Three AA cells power a toy car from a closed box. This is the box's lower part. Datum: the middle of its underside, x along the cells.

- Cells: up to 14.5 x 50.5 mm, side by side, in series.
- Contacts at both ends: 0.4 mm plates with a 0.6 mm dimple toward each cell, 12.5 mm high, one 10 mm and one 25 mm wide at each end. Springs take 5 mm and push with 6 N.
- The lid meets the tray 12.3 mm up; its top is 18.5 mm up. At the +x end it has two tongues, 5 mm wide and 1.2 mm thick, at y = ±10 mm, 15.6 to 16.8 mm up.
- At x = -28.5 mm the lid's 2.2 mm tapping screw comes down. Its thread reaches from 8.6 to 4.2 mm.
- Two 1.1 mm leads leave through the floor near x = -29, y = 15 mm. One comes from the +x end and must not be pinched by a cell.
- Foam pads under the floor hold the box.
- Room: 82 mm between the tyres.
- 20,000 a year; a mould with two slides at most.

Contacts, screw, tongues and leads all need their own seats, so the tray is moulded in ABS, with nearly everything formed in the opening direction. It is 69 x 48 mm with 1.4 mm walls. Inside, the floor is 45 mm wide, for three cells of at most 14.5 mm.

Hooked ribs form slots for the contacts, 0.5 mm wide at the foot, so the plates drop in from above and the springs can't tip them. A partition separates the cells from a room for the leads and the screw boss. The boss has a pilot hole of about 1.75 mm.

The long lead is pressed into a channel 1 mm wide and 2 mm deep along the rear wall, out of the cell's way. Both leave by a 3.2 mm hole, too small for a tie drawn round them.

Only the +x end wall rises to full height. It is 2 mm thick and has two windows, 5.5 x 1.6 mm, for the tongues. These need the mould's only slide.

A plain floor wouldn't show that the middle cell lies the other way round from its neighbours. A cell put in backwards still touches both contacts, is charged by the other two and can leak or burst. So each cell's place has a + and a −, 5 mm across and sunk 0.3 mm into the floor, which leaves 1.1 mm under them: + toward the -x end for the outer cells, toward the +x end for the middle one. They lie 34 mm apart, where the springs don't hide them. They show the right way round but don't block a reversed cell.

CAD program (FreeCAD, mm):

```python
"""Battery tray."""

import math
import FreeCAD as App
import Part
from FreeCAD import Vector

DRAFT = 0.5
LEAN = math.tan(math.radians(DRAFT))
SIDES = (1, -1)  # toward +y, then toward -y
TAPPING_PILOT = 1.75
BOX_L, BOX_W, BOX_H, BOX_SEAM, BOX_WALL, BOX_END_WALL, BOX_CORNER_R, BOX_EDGE_R = 69, 48, 18.5, 12.3, 1.4, 2, 1.8, 1.6
CELL_L = 50.3
CELL_PITCH = 15
CONTACT_T = 0.4
CONTACT_W = 10
DIMPLE_H = 0.6
SPRING_FITTED = 5
BAY_FAR = BOX_L / 2 - BOX_END_WALL - (BOX_SEAM - BOX_WALL) * LEAN  # the bay's end walls, at its floor
BAY_NEAR = BAY_FAR - 2 * CONTACT_T - DIMPLE_H - CELL_L - SPRING_FITTED
PARTITION_T, RIB_T, RIB_LAP, DIVIDER_H, DIVIDER_L, CONTACT_PLAY, CONTACT_SIDE_PLAY = 1.2, 1, 1.1, 3.5, 36, 0.1, 0.2
LID_SCREW_X = -28.5
TRAY_BOSS_D = 4.8
TAPPING_SCREW = (2.2, 9.5, 4.2, 1.8, 0.9)  # thread, length, the head's width and height, point
LID_THREAD_L = 4.4
LID_SCREW_Z = BOX_SEAM + BOX_WALL
TRAY_BOSS_TOP = LID_SCREW_Z - TAPPING_SCREW[1] + LID_THREAD_L
WINDOW_Y = 10
WINDOW_W = 5.5
WINDOW_H = 1.6
WINDOW_TOP = 17
LEAD_HOLE_D = 3.2
LEAD_HOLE_AT = (-29.3, 15)
WIRE_WAY_W, WIRE_WAY_H, WIRE_WAY_L = 1, 2, 50
WIRE_WAY_Y = BOX_W / 2 - BOX_WALL - (BOX_SEAM - BOX_WALL) * LEAN - WIRE_WAY_W / 2
MARK_L, MARK_W, MARK_DEPTH, MARK_PITCH = 5, 1, 0.3, 34  # the pitch keeps the marks clear of the relaxed springs, seen from above


def drafted(x, y, length, width, z, height, taper=DRAFT):
    """A block from a rectangle centred on (x, y, z), up or down by height, narrowing with the taper."""
    inset = abs(height) * math.tan(math.radians(taper))
    a, b = length / 2, width / 2
    block = Part.makeWedge(-a, 0, -b, -b + inset, -a + inset, a, abs(height), b, b - inset, a - inset)
    block.rotate(Vector(0, 0, 0), Vector(1, 0, 0), math.copysign(90, height))
    return block.translated(Vector(x, y, z))


def box_outline(inset, z):
    """The box's rounded outline at z."""
    x, y, r = BOX_L / 2 - BOX_CORNER_R, BOX_W / 2 - BOX_CORNER_R, BOX_CORNER_R - inset
    centres = ((x, y), (-x, y), (-x, -y), (x, -y))
    arcs = [Part.makeCircle(r, Vector(cx, cy, z), Vector(0, 0, 1), 90 * i, 90 * i + 90) for i, (cx, cy) in enumerate(centres)]
    edges = []
    for i, arc in enumerate(arcs):
        edges += [Part.makeLine(arcs[i - 1].Vertexes[-1].Point, arc.Vertexes[0].Point), arc]
    return Part.Wire(edges)


def box_skin():
    """The outside of tray and lid together, drafted both ways from the seam."""
    halves = []
    for height in (-BOX_SEAM, BOX_H - BOX_SEAM):
        outlines = [box_outline(0, BOX_SEAM), box_outline(abs(height) * LEAN, BOX_SEAM + height)]
        halves.append(Part.makeLoft(outlines, True, True))
    skin = halves[0].fuse(halves[1]).removeSplitter()
    rims = [e for e in skin.Edges if e.CenterOfMass.z < 0.01 or e.CenterOfMass.z > BOX_H - 0.01]
    return skin.makeFillet(BOX_EDGE_R, rims)


def boss_outline(inset, z, web_end):
    """The screw boss and its web at z, with an arc of radius inset in each corner between them."""
    r = TRAY_BOSS_D / 2 + (TRAY_BOSS_TOP - BOX_WALL) * LEAN
    turn = math.asin(RIB_T / r)
    root = LID_SCREW_X + r * math.cos(turn)
    angles = (math.pi + turn, 1.25 * math.pi + turn / 2, 1.5 * math.pi)
    rear = [Vector(root + inset * math.cos(a), RIB_T + inset * math.sin(a), z) for a in angles]
    front = [Vector(p.x, -p.y, p.z) for p in rear]
    rear_end, front_end = Vector(web_end, RIB_T - inset, z), Vector(web_end, inset - RIB_T, z)
    curves = [
        Part.Arc(rear[0], Vector(LID_SCREW_X - r + inset, 0, z), front[0]),
        Part.Arc(front[0], front[1], front[2]),
        Part.LineSegment(front[2], front_end),
        Part.LineSegment(front_end, rear_end),
        Part.LineSegment(rear_end, rear[2]),
        Part.Arc(rear[2], rear[1], rear[0]),
    ]
    return Part.Wire([c.toShape() for c in curves])


skin, depth, inside_w = box_skin(), BOX_SEAM - BOX_WALL, BOX_W - 2 * BOX_WALL
lean = depth * LEAN
near, far = BAY_NEAR - lean, BAY_FAR + lean
slot = CONTACT_T + CONTACT_PLAY + 2 * lean

# above the seam only the end wall stands
corners = ((-BOX_L, BOX_SEAM), (far, BOX_SEAM), (far + BOX_H * LEAN, BOX_SEAM + BOX_H), (-BOX_L, BOX_SEAM + BOX_H), (-BOX_L, BOX_SEAM))
above = Part.Face(Part.makePolygon([Vector(x, -BOX_W, z) for x, z in corners])).extrude(Vector(0, 2 * BOX_W, 0))
tray = skin.cut(above).removeSplitter()
start, end = -BOX_L / 2 + BOX_WALL, near - PARTITION_T
tray = tray.cut(drafted((start + far) / 2, 0, far - start, inside_w, BOX_SEAM, -depth)).removeSplitter()

# a partition between the cells and the leads' room, and a hooked rib at each edge of each contact
front, rear = -(BOX_W - BOX_WALL) / 2, CELL_PITCH + CONTACT_W / 2 + CONTACT_SIDE_PLAY + RIB_T  # the long lead passes behind it
ribs = [drafted((end + near) / 2, (front + rear) / 2, PARTITION_T, rear - front, BOX_SEAM, -depth, -DRAFT)]
for wall, way in ((far, -1), (near, 1)):
    for middle, cells in ((way * CELL_PITCH / 2, 2), (-way * CELL_PITCH, 1)):
        for k in SIDES:
            edge = middle + k * ((CONTACT_W + (cells - 1) * CELL_PITCH) / 2 + CONTACT_SIDE_PLAY)
            # the stem runs on into its hook
            ribs.append(drafted(wall, edge + k * RIB_T / 2, 2 * slot + RIB_T / 2, RIB_T, BOX_SEAM, -depth, -DRAFT))
            ribs.append(drafted(wall + way * (slot + RIB_T / 2), edge + k * (RIB_T - RIB_LAP) / 2,
                                RIB_T, RIB_T + RIB_LAP, BOX_SEAM, -depth, -DRAFT))
tray = tray.multiFuse(ribs).removeSplitter()

# the long lead is pressed in between this rib and the rear wall, under the last cell
wire_rib = drafted((near + far) / 2, WIRE_WAY_Y - (WIRE_WAY_W + RIB_T) / 2, WIRE_WAY_L, RIB_T, BOX_WALL, WIRE_WAY_H)

# screw boss, tied to the partition
web_end = end + PARTITION_T / 2
boss = Part.makeLoft([
    boss_outline(0.002, BOX_WALL, web_end),  # not quite 0, so that the corner arcs exist
    boss_outline((TRAY_BOSS_TOP - BOX_WALL) * LEAN, TRAY_BOSS_TOP, web_end),
], True, True)

# dividers between the cells
dividers = [drafted((near + far) / 2, k * CELL_PITCH / 2, DIVIDER_L, RIB_T + 0.1, BOX_WALL, DIVIDER_H) for k in SIDES]
tray = tray.multiFuse([wire_rib, boss] + dividers).removeSplitter()

# polarity marks: a bar at both ends of each cell's place, crossed at its plus end
marks = []
for y, plus_way in ((-CELL_PITCH, -1), (0, 1), (CELL_PITCH, -1)):
    for way in (-1, 1):
        marks.append(drafted((near + far) / 2 + way * MARK_PITCH / 2, y, MARK_L, MARK_W, BOX_WALL, -MARK_DEPTH))
    marks.append(drafted((near + far) / 2 + plus_way * MARK_PITCH / 2, y, MARK_W, MARK_L, BOX_WALL, -MARK_DEPTH))
for mark in marks:
    tray = tray.cut(mark)
tray = tray.removeSplitter()

pilot_r, pilot_l = TAPPING_PILOT / 2 + 0.02, TRAY_BOSS_TOP - BOX_WALL
tray = tray.cut(Part.makeCone(pilot_r - pilot_l * LEAN, pilot_r, pilot_l, Vector(LID_SCREW_X, 0, BOX_WALL)))
tray = tray.cut(Part.makeCylinder(LEAD_HOLE_D / 2, BOX_WALL, Vector(LEAD_HOLE_AT[0], LEAD_HOLE_AT[1], 0)))
window_l = 2 * BOX_END_WALL + 0.2
for k in SIDES:
    corner = Vector(BOX_L / 2 - window_l / 2, k * WINDOW_Y - WINDOW_W / 2, WINDOW_TOP - WINDOW_H)
    tray = tray.cut(Part.makeBox(window_l, WINDOW_W, WINDOW_H, corner))

result = tray.removeSplitter()
Part.show(result)
```
